Sliding deck for a pipetting machine. It brings five pieces of labware under a fixed head. Zero is the middle nest's centre at floor level; x is the travel, y points to the rear.

- Labware: 127.76 x 85.48 mm, nests at 137.2 mm pitch, loaded by hand. Sprung bars, 9 x 82 mm and 9 mm high, each with two M3 holes at y = ±12.5, stand left of each nest with their tops at z = 7.5. They push the ware right with 19 N.
- Load: 1,900 N down on the nest under the head.
- Guide: one rail, 15 x 10 x 670 mm, M3 holes at 40 mm pitch, along y = 0. Its seat is at z = -10. Two fixed carriages, 42.1 mm long, sit at x = ±39.
- Travel: 274.4 mm each way, then a stop.
- Rack: 584 x 12 x 8 mm, back at y = 40, six M3 holes at 110 mm pitch along y = 34.5.
- Sensor: inductive, 8 mm, x = 0, y = -28, face at z = -16, range 2 mm on all metals. It switches near the left end of travel.
- Spills must not pass through.
- Length at most 760 mm.
- 300 yearly.

Five nests of 128.2 mm, five bars of 9 mm and a 4 mm end wall make 690 mm. The deck is milled from one piece of aluminium 6061, 98 mm wide and 20 mm thick, and anodised.

Rail and rack lie in a channel underneath, 80 mm wide and 10 mm deep. Its rear wall locates the rack's back. Its ends meet the carriages after 276 mm and so stop the travel. At one end a strip is left only 5 mm deep, which passes 1 mm over the sensor.

The floor above is 10 mm thick. If a rack stood only on its long edges, each would press with 950 N, 35 mm from the rail: 950 x 35 / (128 x 10² / 6) = 16 MPa. All threads and pin holes are blind, so liquid finds no way down.

Lips 4 mm high stand 86.1 mm apart and leave the ware 0.3 mm on each side. Their inner edges are chamfered for loading by hand. Pockets 1.5 mm deep locate the bars.

CAD program (CadQuery, mm):

```python
"""Deck. z = 0 is its underside, 20 mm below the nests' floor."""

import cadquery as cq


def grid(us, vs):
    return [(u, v) for u in us for v in vs]


def pair(a, middle=0):
    return middle - a, middle + a


def row(count, pitch, middle=0):
    return [middle + (k - (count - 1) / 2) * pitch for k in range(count)]


def shifted(points, du, dv):
    return [(u + du, v + dv) for u, v in points]


NEST_L, NEST_W = 128.2, 86.1  # SBS nest with a spring
PITCH = {3: 0.5, 4: 0.7, 5: 0.8, 6: 1}
PIN_FIT = 0.02
RAIL_W = 15
RAIL_H = 10
RAIL_PITCH = 40
SENSOR_D = 8
DATUM_D = 3
DATUM_IN = 5
RAIL_DATUM = (RAIL_W + DATUM_D) / 2
BAR_W = 9
BAR_L = 82
BAR_R = 3
LEAD_IN = 0.8
BAR_SEAT, SEAT_W, SEAT_L = 1.5, BAR_W + 0.03, BAR_L + 0.4  # each bar is located in a pocket
NEST_PITCH = NEST_L + BAR_W
NESTS = row(5, NEST_PITCH)
BARS = [x - NEST_PITCH / 2 for x in NESTS]
DECK_L = 690
DECK_W = 98
DECK_T = 20
DECK_X = BARS[0] - BAR_W / 2 + DECK_L / 2
LIP_L, LIP_H, LIP_X, END_LIP_L = 106, 4, 6, 50
BAR_SCREWS = pair(12.5)
CHANNEL_L, CHANNEL_R = 672, 8.5  # under the deck
DECK_RAIL_SCREWS = grid(row(17, RAIL_PITCH), [0])
DECK_RAIL_PINS = grid(row(3, 300), [-RAIL_DATUM])
MODULE = 1
TEETH = 18
PINION_Y = 20
RACK_W = 12
RACK_Y = PINION_Y + MODULE * TEETH / 2
RACK_SCREWS = grid(row(6, 110), [RACK_Y + 5.5])
CHANNEL_W = 2 * (RACK_Y - MODULE + RACK_W)  # its wall is the datum for the rack's back
DECK_SENSOR_Y, HOME_X, HOME_H = -28, 262, 5  # the sensor's flag is a step in the channel, from HOME_X to the end of the travel
HOME_Y = DECK_SENSOR_Y + SENSOR_D / 2
CHANNEL_WAYS = [((0, (CHANNEL_W / 2 + HOME_Y) / 2), CHANNEL_L, CHANNEL_W / 2 - HOME_Y), (((HOME_X - CHANNEL_L / 2) / 2, 0), HOME_X + CHANNEL_L / 2, CHANNEL_W)]
UP, DOWN = 1, -1  # the way a hole is drilled


def rounded_block(points, length, width, r, height, level=0):
    return (
        cq.Workplane("XY", origin=(0, 0, level))
        .pushPoints(points)
        .rect(length, width)
        .extrude(height)
        .edges("|Z")
        .fillet(r)
    )


def drill(body, way, level, points, d, depth):
    return body.cut(
        cq.Workplane("XY", origin=(0, 0, level)).pushPoints(points).circle(d / 2).extrude(way * depth)
    )


def tap(body, way, level, points, m, depth):
    body = drill(body, way, level, points, m, depth)
    return drill(body, way, level, points, m - PITCH[m], depth + 3 * PITCH[m])


def pin_seat(body, way, level, points, d, depth):
    """A pin is pressed in so deep."""
    return drill(body, way, level, points, d - PIN_FIT, depth + 1)


right, lip_w = DECK_X + DECK_L / 2, (DECK_W - NEST_W) / 2
end = NESTS[-1] + NEST_L / 2

lips = (
    cq.Workplane("XY", origin=(0, 0, DECK_T))
    .pushPoints(shifted(grid(NESTS, pair((NEST_W + lip_w) / 2)), LIP_X, 0))
    .rect(LIP_L, lip_w)
    .extrude(LIP_H)
)
end_lip = (
    cq.Workplane("XY", origin=(0, 0, DECK_T))
    .center((end + right) / 2, 0)
    .rect(right - end, END_LIP_L)
    .extrude(LIP_H)
)
deck = (
    rounded_block([(DECK_X, 0)], DECK_L, DECK_W, 3, DECK_T)
    .union(lips)
    .union(end_lip)
    .edges(">Z")
    .filter(lambda e: abs(abs(e.Center().y) - NEST_W / 2) < 0.01 or abs(e.Center().x - end) < 0.01)
    .chamfer(LEAD_IN)
)

deck = deck.cut(rounded_block([(0, 0)], CHANNEL_L, CHANNEL_W, CHANNEL_R, RAIL_H - HOME_H))
for middle, length, width in CHANNEL_WAYS:
    deck = deck.cut(rounded_block([middle], length, width, CHANNEL_R, RAIL_H))

deck = deck.cut(rounded_block(grid(BARS[1:], [0]), SEAT_W, SEAT_L, BAR_R, -BAR_SEAT, DECK_T))
# open at the deck's end
deck = deck.cut(rounded_block([(BARS[0] - SEAT_W / 2, 0)], 2 * SEAT_W, SEAT_L, BAR_R, -BAR_SEAT, DECK_T))

deck = tap(deck, UP, RAIL_H, DECK_RAIL_SCREWS, 3, 5.5)
deck = tap(deck, DOWN, DECK_T - BAR_SEAT, grid(BARS, BAR_SCREWS), 3, 5.5)
deck = tap(deck, UP, RAIL_H, RACK_SCREWS, 3, 6.8)
deck = pin_seat(deck, UP, RAIL_H, DECK_RAIL_PINS, DATUM_D, DATUM_IN)

result = deck
```
